The moving end of a cable chain, 22 mm wide, has to be held some way back from the arm that pulls it. Along the chain, from the arm's centre line, the arm's level foot has M3 holes at −10 and +4 mm, and the chain's end bracket has M3 holes at −125 and −135 mm with its last edge near −147 mm; the foot lies above this piece, and the chain's last links run directly against its underside from −105 mm onward past the arm. The chain weighs about 4 N here and may jam against 95 N, its middle 7.5 mm below the piece, in wet surroundings. Yearly need: 200.

A flat bar is all that fits between the foot and the links. It runs from −144 to +15 mm and is 22 mm wide, like the chain, so nothing stands out at the sides.

The links pass right under the arm's two screws, so those heads must be flush. The M3 countersinks are about 1.7 mm deep. In 2.66 mm sheet that leaves 1 mm of straight hole; 1.9 mm sheet would leave a knife edge.

A jam pulls 95 N at 8.8 mm from the bar's middle, or 840 N·mm, and the chain's weight adds 4 N × 95 mm = 380 N·mm. Across the countersunk hole at −10 mm about 19.6 mm³ is left, which gives 62 MPa. DC01 is ample. The blank is laser-cut, drilled, countersunk and powder coated.

CAD program (OpenSCAD, mm):

```openscad
// Tow bar. Lies on the chain's last links, and takes its moving end out beyond the arm.
// Drawn upside down: the countersunk face, at z = 0, lies on the links, and the arm's foot on the other.

$fn = 96;

GAUGE_12 = 2.66;
CLEARANCE = 3.4;  // ISO 273, medium, M3
SUNK_HEAD = 2.24;  // ISO 10642: head over thread diameter
LINK_W = 22;
END_HOLES = [20, 30];
END_CLAMP = 39;
ARM_W = 30;
// along x from the arm's centre line: the holes in its foot, and the chain's last pivot
TOE_HOLES = [-10, 4];
TOW_PIVOT = -105;

tip = TOW_PIVOT - END_CLAMP;
eps = 0.01;

module hole() {
    translate([0, 0, -GAUGE_12 - eps])
        cylinder(h = GAUGE_12 + 2 * eps, d = CLEARANCE);
}

module countersunk_hole() {
    head_r = SUNK_HEAD * 3 / 2;
    hole();
    // 90 degree cone
    translate([0, 0, -head_r])
        cylinder(h = head_r + eps, r1 = 0, r2 = head_r + eps);
}

difference() {
    translate([0, 0, -GAUGE_12])
        linear_extrude(GAUGE_12)
            offset(r = 2) offset(delta = -2)
                translate([tip, -LINK_W / 2])
                    square([ARM_W / 2 - tip, LINK_W]);
    for (x = END_HOLES)
        translate([TOW_PIVOT - x, 0, 0]) hole();
    for (x = TOE_HOLES)
        translate([x, 0, 0]) countersunk_hole();
}
```
